- Connects a fan module to a server's system board unseen, as the module is pushed down.
- Datum: underside of the module's 1 mm steel floor, at the plug's centre; x right, y back.
- Header below: open shroud 8.7 (x) by 11.7, 7 deep, inner floor at −10.2. Six pins, 0.64 square and 5.8 long, in two columns and three rows at 3.0. Keyway 2 wide and 1.5 deep on the right, at y 1.5.
- The header may be 0.4 off each way.
- Floor opening: 12.4 wide, from x −4.7 to 15.6, with a cross-notch 7 by 16 at x 9.5.
- Contacts: crimp sockets 1.65 across and 9.5 long, each with a lance 1 wide whose end is 6.4 above the mouth. Ground must connect first, then 12 V, then the other four.
- Mating and pulling: 40 N. Fitted by hand, no screws.
- V-0; 200,000 a year.

The shroud leaves little play, so the housing itself has to float. It drops through the cross-notch and slides 9.5 mm left, where it has 0.5 mm free each way.

Lips under the floor take the mating push. At 40 N each carries 20 N at a lever of up to 1.4 mm on a 6 x 1.5 mm root, about 12 MPa. Wings above the floor take the pull. They are cut away over the lips, so both can be moulded without a slide. A springy finger drops its tooth into the opening's far end and keeps the housing from sliding back. The tooth ends 0.4 mm under the floor, where the deck should be open.

The nose is 8.4 x 11.4 mm with a 1 mm chamfer, which centres it before the key enters.

Each cell has a funnel for its pin and a seat for its contact. The seats rise in 0.8 mm steps and set the order of connection. Two slides cut the windows that catch the lances. PA6 V0 suits the springing finger.

The model, in CadQuery:

```python
"""Plug. Its origin lies in the floor's underside. Lips take the mating push, wings the pull, and a finger drops into the keyhole's far end."""

import cadquery as cq

DRAFT, PLAY = 1, 0.2
SHEET = 1
PLUG_W = 8.4
PLUG_L = 11.4
PLUG_OUT = 10
PLUG_TOP = 2.5
PLUG_FLOAT = 0.5
PLUG_PITCH = 3
PLUG_LEAD = 1
KEY_W, KEY_H = 1.5, 1.4
LIP_W, LIP_OUT, LIP_T, WING_W, PLUG_SLIDE = 6, 1.8, 1.5, 11.4, 9.5  # lips under the floor, wings over it
FINGER_W, FINGER_T, SLOT_END = 3, 1, PLUG_SLIDE + PLUG_W / 2 + KEY_H + PLUG_FLOAT
TOOTH_H = 1.4  # the finger's tooth reaches through the floor, and stays in when the plug rocks in its play
CELL_D, FUNNEL_D, FUNNEL_L, THROAT_D, LANCE_W, LANCE_L, LANCE_TOP = 1.8, 2.8, 1, 1.1, 1, 2, 6.4
CONTACT_Z = 1.4 - PLUG_OUT
STAGGER = 0.8
WAYS = [(-1, 1, 1), (1, 1, 0), (-1, 0, 2), (1, 0, 2), (-1, -1, 2), (1, -1, 2)]  # column, row, turn to make: 12 V, ground, PWM, tach, lamp, lamp
CELLS = [
    cq.Location((column * PLUG_PITCH / 2, row * PLUG_PITCH, CONTACT_Z + turn * STAGGER), (0, 0, 1), 90 - 90 * column)
    for column, row, turn in WAYS
]


def turned(*points):
    """Revolves an outline of (radius, z) points."""
    return cq.Workplane("XZ").polyline(points).close().revolve(360, (0, 0, 0), (0, 1, 0))


def plug_cells():
    """Each cell has a funnel, a throat that is smaller than the contact's mouth, and a seat whose height says when the contact makes."""
    cells, throat, cell = [], THROAT_D / 2, CELL_D / 2
    for place in CELLS:
        z = place.toTuple()[0][2]
        nose, top = -PLUG_OUT - z, PLUG_TOP - z
        one = turned((0, nose), (FUNNEL_D / 2, nose), (throat, nose + FUNNEL_L), (throat, 0), (cell, 0), (cell + 0.1, top), (0, top))
        cells.append(one.val().moved(place))
    return cells


def lance_windows():
    window = (
        cq.Workplane("XY", origin=(CELL_D / 4, 0, LANCE_TOP + 0.1 - LANCE_L - PLAY))
        .box(PLUG_W, LANCE_W + PLAY, LANCE_L + PLAY, centered=(False, True, False))
    )
    return [window.val().moved(place) for place in CELLS]


side, tip, span = PLUG_W / 2, SLOT_END - PLUG_FLOAT, PLUG_L + 2 * LIP_OUT

body = (
    cq.Workplane("XY")
    .rect(PLUG_W, PLUG_L)
    .extrude(-PLUG_OUT, taper=DRAFT / 2)
    .faces("<Z")
    .edges()
    .chamfer(PLUG_LEAD)
)
sheet = cq.Workplane("XY").rect(PLUG_W, PLUG_L).extrude(SHEET)

key = (
    cq.Workplane("XZ")
    .workplane(offset=-PLUG_PITCH / 2)
    .polyline([
        (side - 0.2, PLUG_LEAD - PLUG_OUT),
        (side + KEY_H - 0.1, PLUG_LEAD + KEY_H - PLUG_OUT),
        (side + KEY_H, SHEET),
        (side - 0.2, SHEET),
    ])
    .close()
    .extrude(KEY_W / 2, both=True)
)

lips = cq.Workplane("XY", origin=(0, 0, -PLAY)).rect(LIP_W, span).extrude(-LIP_T)

wings = (
    cq.Workplane("XY", origin=(0, 0, SHEET))
    .rect(WING_W, span)
    .extrude(PLUG_TOP - SHEET)
    .cut(
        cq.Workplane("XY", origin=(0, 0, SHEET))
        .rarray(1, PLUG_L + LIP_OUT, 1, 2)
        .rect(LIP_W + 2 * PLAY, LIP_OUT)
        .extrude(PLUG_TOP - SHEET)
    )
)

finger = (
    cq.Workplane("XZ")
    .polyline([
        (side, SHEET),
        (tip - 2, SHEET),
        (tip - 1, SHEET - TOOTH_H),
        (tip, SHEET - TOOTH_H),
        (tip, SHEET + FINGER_T),
        (side, SHEET + FINGER_T),
    ])
    .close()
    .extrude(FINGER_W / 2, both=True)
)

plug = body.union(sheet).union(key).union(lips).union(wings).union(finger)
for tool in plug_cells() + lance_windows():
    plug = plug.cut(cq.Workplane(obj=tool))

result = plug
```
